The main lens of a surgical microscope sits at the bottom of the head, in a ring that a technician can unscrew. Heights are from the head's lower face, on the lens axis.
- Head: internal thread M65 x 1, running 10 mm up from the face; the face is 86 mm across.
- Lens: 50 mm in diameter, 10.4 mm thick at its edge, flat side down at −10 mm, cemented in.
- Viewing and lighting beams need a clear opening of 45 mm.
- Accessories of up to 3 kg may clamp round the outside, which should be straight for at least 10 mm.
- Stray light from the ring must not reach the eyepieces.
- It hangs nearest the patient and is wiped between operations.
- Needed: 200 a year.

Lens seat and thread must share one axis, or the image shifts when the ring is screwed home. So both are turned in one chucking, from aluminium.

The seat is 50.1 mm in diameter, which leaves 0.05 mm all round for cement. The lens rests on a ledge with a 46 mm opening, just wider than the beams. The ledge is 4 mm thick and shields the glass from knocks below.

Above the shoulder a 2 mm relief lets the M65 x 1 thread end cleanly, so the ring seats on the head's face and not on its last turn. Six millimetres of thread at that diameter carry 3 kg with ease. Below, the body is 74 mm across: wide enough to grip, and well inside the head's 86 mm. It is straight for 12 mm, for clamps, with a bevel under it. Black paint cuts reflections; the fits are masked. The lens has to pass down the whole bore, so that stays unpainted too, and 7.6 mm of bright aluminium would show above the lens's edge and throw light toward the eyepieces. Once the lens is cemented in, this band must be brushed matt black.

The model, in CadQuery:

```python
"""Objective cell. z = 0 is the ring's top; the head's lower face, from which the brief measures, is at z = -8."""

import cadquery as cq

# A profile of (diameter, z), revolved about z.
OBJECTIVE_CELL = [(46, -22), (70, -22), (74, -20), (74, -8), (63.4, -8), (63.4, -6), (65, -6), (65, -0.6), (63.8, 0), (50.1, 0), (50.1, -18), (46, -18)]

result = (
    cq.Workplane("XZ")
    .polyline([(d / 2, z) for d, z in OBJECTIVE_CELL])
    .close()
    .revolve(360, (0, 0, 0), (0, 1, 0))
)
```
